We need the upright for the two rear corners of a machine's sheet-steel hood. It stands on the machine's deck and holds up the hood's side beam, a 40 mm square steel tube whose underside lies 765 mm above the deck.

Take the deck's top and the inner faces of the rear and side skins as datum. Both skins are 1.5 mm mild steel and lie against the post. A 40 mm square sill tube meets its inner side 35 to 75 mm above the deck. On the left post a second one meets the front side at the same height. A doorway starts 46.5 mm in front of the rear skin, so stay behind that.

Worst load: the hood is set down on one corner, 1,100 N straight down. Dry indoor hall. 120 a year.

The post has to reach from deck to beam and offer flat faces to two skins and up to two sills. A square tube does all of that with one saw cut at each end, so I take 40 x 40 mm S235 tube, 765 mm long. It matches the beam's and sills' width and leaves 6.5 mm to the doorway.

An open angle would save steel, but would give the sills no closed face to butt against.

Load hardly matters. With a 2 mm wall the section is about 290 mm², so 1,100 N gives 3.8 MPa. The wall is chosen for welding to the 1.5 mm skins and the tubes.

The outer corners have the tube's own 4.5 mm radius, which leaves 31 mm of flat on each face. There are no holes. The post is welded in with the rest of the hood and powder coated afterwards, so the joints are covered too.

The model, in FreeCAD:

```python
"""Hood post.

The origin is the middle of its foot, on the deck and 20 mm from the inner face of each skin; z points up.
DECK and LINTEL are heights above the floor.
"""

import FreeCAD as App
import Part
from FreeCAD import Vector

TUBE = 40
TUBE_RADIUS = 4.5
HOOD_WALL = 2
DECK = 820
LINTEL = 1585


def block(width, height, r):
    """A square with corners of radius r, extruded along z."""
    box = Part.makeBox(width, width, height, Vector(-width / 2, -width / 2, 0))
    uprights = [e for e in box.Edges if e.BoundBox.ZLength > height / 2]
    return box.makeFillet(r, uprights)


def box_tube(width, height, wall):
    outside = block(width, height, TUBE_RADIUS)
    inside = block(width - 2 * wall, height, TUBE_RADIUS - wall)
    return outside.cut(inside)


result = box_tube(TUBE, LINTEL - DECK, HOOD_WALL)
Part.show(result)
```
